The battery room of a buoy breathes through two standpipes in its lid, and this is the upper one, where the air leaves. The standard for these batteries asks an opening of at least 4.7 cm². For the air to rise by itself, the mouth should be at least 200 mm higher than the inlet's, which is 132 mm above the lid's top.

The lid is 316 stainless, 7.9 mm thick, with a 34 mm hole at 22 mm right and 15 mm forward of its centre. A float valve with a G1 socket, 16 mm deep and 48 mm across, closes the mouth under water. Both pipes stand inside a mast of 108 mm bore. The crew also lifts the 11 kg lid by this pipe. Salt air; twenty a year.

Size follows from the air: a 26.5 mm bore gives 5.5 cm², above the 4.7 cm² asked. The outside is 33.7 mm, that of 1 inch pipe. It fits the lid's hole and takes a G1 thread, with 1.9 mm of wall left at the thread's root.

The mouth is 372 mm above the lid's top, 240 mm over the inlet's. The lower end stands out 5 mm below the lid, where a weld seals and holds it; 316 matches the lid.

As a grip, the pipe is loaded most when the lid is held on edge by the far end: 108 N × 372 mm = 40 N m. It acts at the hand, where the thread's root leaves a section modulus of 1,130 mm³: that is 35.5 MPa, far below the 200 MPa or so at which 316 yields. The thread is 22 mm long, more than the valve's 16 mm socket, and a 1.6 mm chamfer helps it to start.

The part in CadQuery (millimetres):

```python
"""Outlet pipe. The origin is the middle of its mouth, 372 above the lid's top; the pipe runs down from it."""

import cadquery as cq

T8 = 7.94
LID_TOP = 728
LID_Z = LID_TOP - T8
AIR_PIPE_D = 33.7
AIR_PIPE_BORE = 26.5
AIR_PIPE_Z = LID_Z - 5
OUTLET_TOP = 1100
AIR_THREAD = 33.25
AIR_THREADED = 22

top = OUTLET_TOP

bore, r, crest = AIR_PIPE_BORE / 2, AIR_PIPE_D / 2, AIR_THREAD / 2

# (radius, height) corners, revolved about Z
result = (
    cq.Workplane("XZ")
    .polyline(
        [
            (bore, 0),
            (crest - 1.6, 0),
            (crest, -1.6),
            (crest, -AIR_THREADED),
            (r, -AIR_THREADED),
            (r, AIR_PIPE_Z - top),
            (bore, AIR_PIPE_Z - top),
        ]
    )
    .close()
    .revolve(360, (0, 0, 0), (0, 1, 0))
)
```
